Each stirrer in our culture vessel has two six-blade turbines. Please design the hub that carries the blades, 600 a year.

The blades are 316L sheet, 11 mm long radially, 9 mm high and 1.5 mm thick. They stand upright, 60° apart, with their tips on a 45 mm circle. Each has a slot 1.7 mm wide, halfway up, that runs 5.5 mm outward from its inner edge; the hub fits into these slots and the blades stay on for good.

The hub goes onto a 7.97 mm shaft from below. Its height must be adjustable, and it must come off for washing. In the worst case one turbine takes the motor's full 0.2 N m, at up to 1,250 rpm. Everything is in the culture, and is autoclaved at 121 °C.

The slots call for a thin disc. It is 1.5 mm thick and 34 mm across, so each blade slides on until its slot ends at a radius of 17 mm. The blades are then TIG-welded; hub and blades are both 316L, so they weld well and resist the culture alike.

Disc and boss are turned in one piece from bar. The boss is 16 mm across. The blades begin at a radius of 11.5 mm, which leaves 3.5 mm between them and the boss for the weld.

The bore is reamed to 8 mm, for 0.03 mm of play on the shaft. One M4 set screw holds the hub at any height and lets it off again. It has to resist 200 / 4 = 50 N at the shaft's surface. The 4 mm wall gives it its thread.

The screw sits 7 mm above the disc's middle. The blades reach up 4.5 mm, so the key passes over them.

CAD program (OpenSCAD, mm):

```openscad
// Turbine hub.

$fn = 96;

SHEET = 1.5;
SHAFT_D = 8;
DISC_D = 34;
eps = 0.01;

// Revolves (diameter, z) corners, closed along the axis.
module turned(profile) {
    rotate_extrude()
        polygon(concat(
            [[0, profile[0][1]]],
            [for (p = profile) [p[0] / 2, p[1]]],
            [[0, profile[len(profile) - 1][1]]]
        ));
}

// A drilled and tapped hole, going up from the origin.
module tapped_hole(d, depth, tap, tap_depth) {
    translate([0, 0, -eps]) {
        cylinder(d = d, h = depth + eps);
        cylinder(d = tap, h = tap_depth + eps);
    }
}

difference() {
    turned([
        [DISC_D, -SHEET / 2],
        [DISC_D, SHEET / 2],
        [16, SHEET / 2],
        [16, 10.5],
        [15, 11]
    ]);

    translate([0, 0, -1])
        cylinder(d = SHAFT_D, h = 12 + eps);

    translate([8, 0, 7])
        rotate([0, -90, 0])
            tapped_hole(d = 3.3, depth = 8, tap = 4, tap_depth = 6);
}
```
